- Fixed to the end of a cable's jacket inside a motor, it keeps pull and twist away from the soldered cores.
- Datum: the cable's axis, 7.4 mm above the stator stack's face.
- Cable: 4.6 mm jacket with four cores.
- The bell's ceiling is 11.6 mm above the stack.
- The cable leaves through a notch in the bell's wall, 6.6 mm wide at the cable and 7.4 mm at the stack. A rubber grommet with a 1 mm inner lip lines it, and has room for a collar of 5.4 mm.
- Beside the ring, a circuit board leaves a gap 9.8 mm wide.
- Load: 40 N of pull outwards, and twisting by hand.
- It is put on the cable before soldering. 10,000 a year.

The bell itself should stop the ring, so I give it a flange that can neither pass through the notch nor turn far.

The flange is 8.4 mm wide. It overlaps the notch by 0.9 mm a side at the cable and 0.5 mm at the stack, and still clears the board by 0.7 mm a side. It is 11.3 mm high and stands on the stack, 0.3 mm below the ceiling. It can turn less than 3 degrees before it jams there, so a twist stops at the bell.

A collar 1.6 mm long grips the jacket. It is 5.4 mm outside and 4.6 mm inside, and its 0.4 mm wall is thin enough to crimp.

The ring is stamped from 0.8 mm brass C260, which draws well. The collar is drawn from the strip first and the flange blanked after it. The flange's corners are rounded to 0.5 mm. How well the crimp holds at 40 N must be tested.

CAD program (build123d, mm):

```python
"""Crimp ring."""

from build123d import *

CABLE_D = 4.6
CABLE_H = 7.4  # above the stator
CRIMP_T = 0.8  # ring on the jacket's end, which takes pull and twist of the cable
CRIMP_L = 1.6  # of its collar
CRIMP_FLANGE_W = 8.4  # wider than the notch, so that the bell stops it
CRIMP_FLANGE_L = 11.3  # stands on the stack and ends 0.3 under the bell's ceiling, so that it turns 3 degrees at most
CRIMP_CORNER_R = 0.5
CRIMP_D = CABLE_D + CRIMP_T
UP = (Align.CENTER, Align.CENTER, Align.MIN)


def rounded(points, plane=Plane.XY):
    """A polygon from (x, y) and (x, y, corner radius)."""
    with BuildSketch(plane) as sketch:
        Polygon(*[p[:2] for p in points], align=None)
        for x, y, radius in (p for p in points if len(p) == 3):
            fillet(sketch.vertices().sort_by_distance((x, y, 0))[0], radius)
    return sketch.sketch


def crimp_flange():
    """Corners of the crimp ring's flange about the cable, with their radius; +y points to the stack."""
    return [(side * CRIMP_FLANGE_W / 2, y, CRIMP_CORNER_R) for side, y in ((1, CABLE_H), (-1, CABLE_H), (-1, CABLE_H - CRIMP_FLANGE_L), (1, CABLE_H - CRIMP_FLANGE_L))]


with BuildPart() as ring:
    extrude(rounded(crimp_flange()), amount=CRIMP_T)
    Cylinder(CRIMP_D / 2, CRIMP_T + CRIMP_L, align=UP)
    Hole(CABLE_D / 2)

result = ring.part
```
